Pupils build this toy car, so the distance between its gears must come from a part and not from their eye. Design the part that fixes the motor's shaft above the floor.

From the shaft's axis: the floor's top is 17.1 mm below. The floor is 2 mm thick and ends in a straight edge along the car, beside the gear. A notch in that edge, 2 mm deep and 8.25 mm long, is centred 9 mm behind the shaft.

The motor's face has a boss, 6 mm across and 1.2 mm high, and two M2 threads, 3 mm deep. One is 8.0 mm ahead of the shaft and 2.9 mm above it, the other opposite. The pinion, 11.8 mm across, starts 4 mm from the motor's face.

The stalled motor gives 2.4 mN m, so the tooth force is about half a newton. Quantity: 2,000 a year.

Forces are tiny; position is what counts. A laser-cut plate of 2 mm plywood holds hole and foot in one outline, so the shaft's height is set in one cut.

The boss sits in a 6.1 mm hole and centres the motor. The plate is thicker than the boss is high, so the boss doesn't stand out toward the pinion. Only the screws' pan heads do, by 1.6 mm: they end 0.4 mm before the pinion and lie 0.6 mm outside its tips. The screw holes are 2.4 mm, loose enough that they never fight the boss. An M2 x 4 screw then has 2 mm in the motor's thread and doesn't bottom.

The foot is 18 mm long and stands directly on the floor, 17.1 mm below the shaft. An 8 mm tenon slides into the notch and places the plate along the car, and glue fixes it. Above the foot the outline leans forward to take in the front screw, with rounded corners.

The part in CadQuery (millimetres):

```python
"""Motor plate. The motor's face is screwed to it and centred by its boss, and its foot stands on the floor: so it fixes the gears' centres."""

from math import cos, radians, sin
import cadquery as cq

PLY = 2
TAB_LEAD = 0.4  # chamfer on the corners of every tab
WHEEL_D = 50
AXLE_Z = WHEEL_D / 2
FLOOR_TOP = 33
MODULE, PINION_TEETH, GEAR_TEETH = 1, 9, 41
MESH_SPREAD = 0.1  # added to the centres, since the car's weight lifts the axle in its holes
MOTOR_Z = AXLE_Z + MODULE * (PINION_TEETH + GEAR_TEETH) / 2 + MESH_SPREAD
MOTOR_BOSS = 6
MOTOR_SCREW = 2
MOTOR_SCREW_PITCH = 17
MOTOR_LEAN = 70  # the line of its threads and tags, forward from upright
MOTOR_HEIGHT = MOTOR_Z - FLOOR_TOP
MOTOR_PLATE = [(15, -MOTOR_HEIGHT), (12, 1, 5), (-2, 9, 5), (-14, 6.5, 4), (-3, -MOTOR_HEIGHT)]  # (x, y) from the shaft: x toward the car's rear, y up
MOTOR_PLATE_TENON, MOTOR_PLATE_TENON_AT = 8, 9  # in a notch of the gear window's edge
BOSS_PLAY, SCREW_PLAY = 0.1, 0.4


def sheet(points):
    """A sheet through points (x, y), rounded where a point has a radius as its third value."""
    body = cq.Workplane("XY").polyline([p[:2] for p in points]).close().extrude(PLY)
    for x, y, radius in (p for p in points if len(p) == 3):
        body = body.edges(cq.selectors.NearestToPointSelector((x, y, PLY / 2))).fillet(radius)
    return body


def tab(length):
    """The corners (along, out) of a tab that goes through one sheet."""
    return [(-length / 2, 0), (-length / 2, PLY - TAB_LEAD), (TAB_LEAD - length / 2, PLY), (length / 2 - TAB_LEAD, PLY), (length / 2, PLY - TAB_LEAD), (length / 2, 0)]


def polar(radius, angle):
    return radius * cos(radians(angle)), radius * sin(radians(angle))


def motor_screws():
    """(x, y) from the motor's shaft."""
    return [polar(side * MOTOR_SCREW_PITCH / 2, 90 + MOTOR_LEAN) for side in (1, -1)]


plate = sheet(MOTOR_PLATE)
tenon = (
    sheet(tab(MOTOR_PLATE_TENON))
    .rotate((0, 0, 0), (0, 0, 1), 180)
    .translate((MOTOR_PLATE_TENON_AT, -MOTOR_HEIGHT, 0))
)
mount = (
    plate.union(tenon)
    .faces(">Z")
    .workplane(origin=(0, 0, 0))
    .hole(MOTOR_BOSS + BOSS_PLAY)
    .pushPoints(motor_screws())
    .hole(MOTOR_SCREW + SCREW_PLAY)
)

result = mount
```
